Four of these join the base of a home robot to its upper body. They stand at the corners of a 150 × 96 mm rectangle between two steel plates whose facing sides are 147 mm apart. The lower plate is 4 mm thick, the upper 3 mm. Both have 6.6 mm holes for M6 × 12 button-head screws, driven from outside.

A laser scanner looks out between the plates from a point 99 mm from the two nearest posts, so each should hide as little of its view as possible. When the robot is about to tip, or is lifted, one post sees up to 170 N of pull or push. Spilt drinks may run down it. Yearly need: 8,000.

Strength hardly matters here: 170 N on a 14 mm bar is about 1 MPa. The end faces decide the diameter. Round a 6.6 mm hole, 14 mm leaves a ring 3.2 mm wide inside the chamfer, which keeps the post square when the screw pulls it down. From 99 mm away the post hides about 8 degrees of the scanner's view, and a thicker one would hide more.

It is bright free-cutting bar, faced to 147 mm, chamfered by 0.5 mm and tapped M6 at both ends. Only length and threads need work, which suits a bar lathe at 8,000 a year. The threads are 12 mm deep. The screws reach in 8 mm below and 9 mm above, so neither bottoms before it clamps. Zinc plating protects the steel from spills.

The part in build123d (millimetres):

```python
"""Bridge post."""

from build123d import *

PLATE_Z = 85
PLATE_T = 4
PLATE_TOP = PLATE_Z + PLATE_T
POST_D = 14
POST_THREAD = 12
BRIDGE_Z = 236
UP = (Align.CENTER, Align.CENTER, Align.MIN)


def turned(profile):
    """A solid about Z from (radius, height) corners."""
    with BuildPart() as solid:
        with BuildSketch(Plane.XZ):
            Polygon(*profile, align=None)
        revolve(axis=Axis.Z)
    return solid.part


def facing_down(x, y, z):
    return Location((x, y, z), (180, 0, 0))


def tapped(d, pitch, depth):
    """A blind tapped hole below z = 0, drilled three pitches deeper than its thread."""
    core, floor = (d - pitch) / 2, -depth - 3 * pitch
    return turned([(0, 0), (d / 2, 0), (d / 2, -depth), (core, -depth), (core, floor), (0, floor - 0.6 * core)])


with BuildPart() as post:
    Cylinder(POST_D / 2, BRIDGE_Z - PLATE_TOP, align=UP)
    chamfer(post.edges().filter_by(GeomType.CIRCLE), 0.5)
    with Locations(facing_down(0, 0, 0), Location((0, 0, BRIDGE_Z - PLATE_TOP))):
        add(tapped(6, 1, POST_THREAD), mode=Mode.SUBTRACT)

result = post.part
```
